On top of a robot forearm, customers plug in their tool's signal lead. Design the small plate that carries the socket and closes the opening beneath it.

Take the centre of the opening as datum. The opening is Ø30 in a flat machined pad 58 mm square. Four M3 threads lie on a 46 mm square. A foam gasket goes between, squeezed from 2 to 1.3 mm; Ø4.5 metal sleeves round the screws set that gap. The M12 socket comes from inside: Ø12 thread, Ø18 flange with an O-ring of 13 mm bore, and a nut 18 mm across flats outside.

Coolant and hosing, IP67. The nut and a sealing cap are tightened by hand tools. 1,000 pieces a year.

Nothing here needs a third dimension, so the plate is cut by laser from 2 mm aluminium sheet in one pass, tumbled to take off the burrs, and anodised against coolant.

It is 56 mm square with 4 mm corners, which leaves 1 mm of pad visible all round. The centre hole is 12.3 mm: the socket's thread passes freely, and the O-ring outside it still has a full flat face to seal on.

The corner holes are 4.8 mm, not the 3.4 mm an M3 would need, because the sleeves pass through the plate. The screw heads then pull against the sleeves and cannot crush the foam. Between hole and edge 2.6 mm of metal remains. With the screws 46 mm apart and only a 30 mm opening to span, 2 mm is enough without ribs or folds.

The model, in FreeCAD:

```python
"""User plate. The origin is over the opening's centre, on the plate's underside, 1.3 above the pad; z points outward."""

import FreeCAD as App
import Part
from FreeCAD import Vector

LIMITER = {3: 4.5, 4: 6}  # the sleeves on which a cover's screws are drawn tight
USER_PLATE = 56
USER_PITCH = 46
SHEET = 2
USER_SOCKET_D = 12


def corners(x0, x1, y0, y1):
    return [(x1, y1), (x0, y1), (x0, y0), (x1, y0)]


USER_HOLES = corners(-USER_PITCH / 2, USER_PITCH / 2, -USER_PITCH / 2, USER_PITCH / 2)

thickness = SHEET
holes = [(USER_HOLES, LIMITER[3] + 0.3), ([(0, 0)], USER_SOCKET_D + 0.3)]

piece = Part.makeBox(USER_PLATE, USER_PLATE, thickness, Vector(-USER_PLATE / 2, -USER_PLATE / 2, 0))
piece = piece.makeFillet(4, [e for e in piece.Edges if e.BoundBox.ZLength > thickness / 2])
for points, d in holes:
    for x, y in points:
        piece = piece.cut(Part.makeCylinder(d / 2, thickness + 2, Vector(x, y, -1)))

result = piece
Part.show(result)
```
